Weight plates hang on this peg, which sticks out level from a rack's post. Lengths are from the outer face of its mounting plate.

- The plates have bores of 26 to 31 mm and must slide on easily after the peg has a coat of 0.08 mm.
- They weigh up to 50 kg together, in a stack up to 135 mm thick.
- A rubber ring takes up the first 20 mm.
- The mounting plate is S355, 4 thick and 40 wide, and is joined to the peg for good.
- The load is 490 N, centred 97 mm out. No yielding at 1.5 times.
- To keep the rack from tipping, the peg must end within 220 mm.
- The open end gets a bought push-in plug.
- Six go into each rack, 120,000 a year, and the rack's mass is limited.

A 25 mm round tube measures about 25.2 when coated and passes the smallest bore, 26. I cut it 174 long: 20 for the ring and 154 for plates, which leaves room to get hold of a full stack.

The moment at the root is 490 x 97 = 47.5 N m. With a 2.5 wall the tube has 906 mm³, so the stress is 52 MPa, or 79 at 1.5 times. Solid bar would be stiffer but weighs 0.67 kg against 0.24.

Strength alone would allow a thinner wall. The 2.5 mm gives the weld a sound land all round, for a fillet of the same size. The grade is S355, like the plate it is welded to.

The peg needs no holes or machining: it is sawn square from stock, tumbled to remove burrs, welded, and then powder coated together with its plate.

The model, in FreeCAD:

```python
"""Peg."""

import FreeCAD as App
import Part
from FreeCAD import Vector

PEG_D = 25
PEG_L = 174
PEG_WALL = 2.5

outer = Part.makeCylinder(PEG_D / 2, PEG_L)
bore = Part.makeCylinder(PEG_D / 2 - PEG_WALL, PEG_L)

result = outer.cut(bore)
Part.show(result)
```
